This is the sprung half of a toaster's mains switch, one for each pole, 200,000 a year. It carries 3.7 A. Measure z from the top of the insulating block it stands on, and y from the middle of the switch. A 2.2 mm screw fixes it at y = 4.9, and a lead is soldered to it beside the block. In the last 7 mm of the handle's travel, a plastic wedge comes down between the two blades and pushes the inner face from y = 9.5 to 13.5 at z = 30. The wedge then fills the space up to z = 38, 13.5 mm either side of the middle. The blade carries a contact rivet, with a head 0.8 mm high and a 1.6 mm shank, at z = 40. It must meet a fixed contact whose face is at y = 19.2, and stand 3.5 mm off it when released.

The blade is spring and conductor in one, which points to spring-hard phosphor bronze strip, 8 mm wide and 0.38 mm thick. With about 28.4 mm free above the root bend, a 4 mm push gives 1.5 x 110,000 x 0.38 x 4 / 28.4² = 310 MPa, low enough for it to spring back each time.

From z = 32 the blade steps outwards by 5 mm at 45°. That clears the contact from the wedge and sets its face at y = 15.7, which gives the 3.5 mm gap. At contact height the push grows to at least 4 x 40 / 30 = 5.3 mm, so the contacts close with travel to spare, and that presses them together.

The foot turns in under the screw, and a tag with a 1.6 mm hole reaches 11 mm to the side for the lead. Inside bend radii are at least three thicknesses, so the hard strip does not crack in the progressive die.

CAD program (CadQuery, mm):

```python
"""Moving blade. Its contact is set back, clear of the wedge.

z = 0 is the top of the block. y = 0 is the upright's outer face, 9.88 from the
middle of the switch, and +y points towards the middle.
"""

import math

import cadquery as cq

BLADE_T = 0.38
SMALL_CLEAR = 2.5
BLADE_W = 8
BLADE_SCREW = 5
KNEE = 32
JOG = 5
TAG_X = 9
CONTACT_Z = 40

t = BLADE_T
rise = t * math.tan(math.radians(22.5))  # shift of the knee corners across the thickness

# the bent strip, with sharp corners
blade = (
    cq.Workplane("YZ")
    .polyline(
        [
            (BLADE_SCREW + 3, 0),
            (0, 0),
            (0, KNEE),
            (-JOG, KNEE + JOG),
            (-JOG, CONTACT_Z + 3),
            (-JOG + t, CONTACT_Z + 3),
            (-JOG + t, KNEE + JOG + rise),
            (t, KNEE + rise),
            (t, t),
            (BLADE_SCREW + 3, t),
        ]
    )
    .close()
    .extrude(BLADE_W / 2, both=True)
)

# bend radii: the hollow side of each bend first, then its outside
for y, z, r in (
    (t, t, 3 * t),
    (0, KNEE, 4 * t),
    (-JOG + t, KNEE + JOG + rise, 3 * t),
    (0, 0, 4 * t),
    (t, KNEE + rise, 5 * t),
    (-JOG, KNEE + JOG, 4 * t),
):
    blade = (
        blade.edges("|X")
        .edges(cq.selectors.NearestToPointSelector((0, y, z)))
        .fillet(r)
    )

# solder tag
tag = (
    cq.Workplane("XY", origin=(0, BLADE_SCREW - 2, 0))
    .box(TAG_X + 2, 4, t, centered=False)
)
blade = blade.union(tag)

for x, d in ((0, SMALL_CLEAR), (TAG_X, 1.6)):
    blade = blade.cut(
        cq.Workplane("XY", origin=(x, BLADE_SCREW, 0)).circle(d / 2).extrude(t)
    )

# contact hole
blade = blade.cut(
    cq.Workplane("XZ", origin=(0, -JOG, CONTACT_Z)).circle(0.8).extrude(1, both=True)
)

result = blade
```
